A robot's head turns on this gear, which also ends the turn at 50 degrees to each side. On the neck's axis, with the upper face of a bearing's inner ring (20 mm bore, 23.8 mm outside) as datum, a 20 mm spindle rises to a 32 mm shoulder at 11 mm; the shoulder has flats 13 mm ahead and 11.5 mm behind the axis and rests the 0.8 kg head on the gear. Two 20-tooth pinions of module 1 stand 40 mm to either side, with teeth from 8 to 16 mm up: one drives with at most 0.55 N m, the other turns an angle sensor. A fixed 2 mm steel shelf, from 0 to 2 mm, has a 35.1 mm opening on the axis, which the bearing's housing narrows to 32 mm, and a curved slot between radii of 19.5 and 24.5 mm, 62 degrees to each side of ahead. A hand may force the head against its stop with 4 N m; 2,000 a year.

The centre distance asks for 2 × 40 − 20 = 60 teeth. Acetal runs dry and quietly on the pinions. At 0.55 N m a tooth carries 55 N over 8 mm of width, about 16 MPa.

The hub reaches 8 mm down to the bearing's inner ring, and the 3 mm web lies under the spindle's shoulder. So the gear is also the spacer that passes the head's weight to the bearing. A collar above the web grips the two flats. As they are unequal, the gear fits only one way round.

A lug under the web, 12 degrees to each side of ahead, runs in the slot: 62 − 12 leaves 50 degrees each way. It dips 1.6 mm into the shelf and stays clear below. At 4 N m it takes 182 N on 1.6 × 4 mm, about 28 MPa.

Moulding forms all this in one shot. Only the bore is reamed afterwards, to 20.03 mm, held by the teeth so that they run true. A dot marks the tooth for timing.

The model, in build123d:

```python
"""Neck gear. Z = 0 is the underside of its teeth, 8 mm above the bearing's inner ring; +X is ahead."""

import math
from build123d import *

SIDES = (1, -1)  # left, right
UP = (0, 0, 1)
DOWN = (0, 0, -1)
SHELF_Z = 950
MODULE = 1
GEAR_TEETH = 60
GEAR_Z = 958
GEAR_W = 8
BACKLASH = 0.24
SPINDLE_D = 20
SPINDLE_TOP_D = 32
SPINDLE_FLATS = (13, -11.5)
MARK = (1.2, 0.4)
LUG_HALF = 12
LUG_R = (20, 24)


def tan(degrees):
    return math.tan(math.radians(degrees))


def facing(origin, way):
    return Plane(origin=origin, z_dir=way)


def cone(d, length, at, way=UP, taper=0.6):
    """A pin or boss, d across at its start, that widens by taper along its way."""
    plane = facing(at, way)
    return Solid.make_cone(d / 2, d / 2 + length * tan(taper), length, plane) if taper else Solid.make_cylinder(d / 2, length, plane)


def rod(d, length, at, way=UP):
    return cone(d, length, at, way, 0)


def round_about(r, angles):
    return [(r * math.cos(math.radians(a)), r * math.sin(math.radians(a))) for a in angles]


def sector(radii, half_angle, turn=0):
    """Part of a ring about the origin."""
    with BuildSketch() as face:
        with BuildLine():
            inner, outer = (CenterArc((0, 0), r, turn - half_angle, 2 * half_angle) for r in radii)
            Line(inner @ 0, outer @ 0)
            Line(inner @ 1, outer @ 1)
        make_face()
    return face.sketch


def teeth(count):
    """The outline of an involute spur gear of 20 degrees, with a tooth on +X."""
    pitch_r = MODULE * count / 2
    base_r, root, tip = pitch_r * math.cos(math.radians(20)), pitch_r - 1.25 * MODULE, pitch_r + MODULE

    def involute(r):
        return math.tan(a := math.acos(min(base_r / r, 1))) - a

    def point(r, turn, side):
        a = turn + side * (math.pi / (2 * count) - BACKLASH / (4 * pitch_r) + involute(pitch_r) - involute(r))
        return r * math.cos(a), r * math.sin(a)

    start, step = max(root, base_r), 2 * math.pi / count
    with BuildSketch() as outline:
        with BuildLine():
            for turn in (k * step for k in range(count)):
                for side in SIDES:
                    ThreePointArc(*(point(r, turn, side) for r in (start, (start + tip) / 2, tip)))
                    if start > root:
                        Line(point(root, turn, side), point(start, turn, side))
                Line(point(tip, turn, -1), point(tip, turn, 1))
                Line(point(root, turn, 1), point(root, turn + step, -1))
        make_face()
    return outline.sketch


GEAR_WEB, GEAR_BORE, HUB_DROP = 3, SPINDLE_D + 0.03, GEAR_Z - SHELF_Z


def timing_dots(count, numbers):
    """A sunk dot at the root of each of these teeth."""
    return [cone(MARK[0], MARK[1], (x, y, GEAR_W), DOWN, -20) for x, y in round_about(MODULE * (count / 2 - 1.7), [360 * k / count for k in numbers])]


def gear_moulding():
    """The neck gear before its bore is reamed. Its upper hub takes the spindle's two flats one way only; the lug underneath runs in the shelf's slot."""
    with BuildPart() as gear:
        extrude(teeth(GEAR_TEETH), GEAR_W)
        add(cone(52, GEAR_W, (0, 0, GEAR_WEB), UP, 2), mode=Mode.SUBTRACT)
        add(cone(23.8, HUB_DROP, (0, 0, -HUB_DROP), UP, 1))
        for grow, taper, mode in ((2.6, 0.6, Mode.ADD), (0.1, -0.55, Mode.SUBTRACT)):
            with BuildSketch(Plane.XY.offset(GEAR_WEB)):
                Circle(SPINDLE_TOP_D / 2 + grow)
                with Locations((sum(SPINDLE_FLATS) / 2, 0)):
                    Rectangle(SPINDLE_FLATS[0] - SPINDLE_FLATS[1] + 2 * grow, 2 * SPINDLE_TOP_D, mode=Mode.INTERSECT)
            extrude(amount=GEAR_W - GEAR_WEB, taper=taper, mode=mode)
        extrude(sector(LUG_R, LUG_HALF), HUB_DROP - 0.4, dir=DOWN, taper=0.55)
        add([rod(SPINDLE_D - 0.5, GEAR_WEB, (0, 0, 0.5)), cone(SPINDLE_D - 0.5, HUB_DROP + 1, (0, 0, 0.5), DOWN)], mode=Mode.SUBTRACT)
        add(timing_dots(GEAR_TEETH, [-GEAR_TEETH // 4]), mode=Mode.SUBTRACT)
    return gear.part


with BuildPart() as gear:
    add(gear_moulding())
    add(rod(GEAR_BORE, HUB_DROP + GEAR_WEB, (0, 0, -HUB_DROP)), mode=Mode.SUBTRACT)

result = gear.part
```
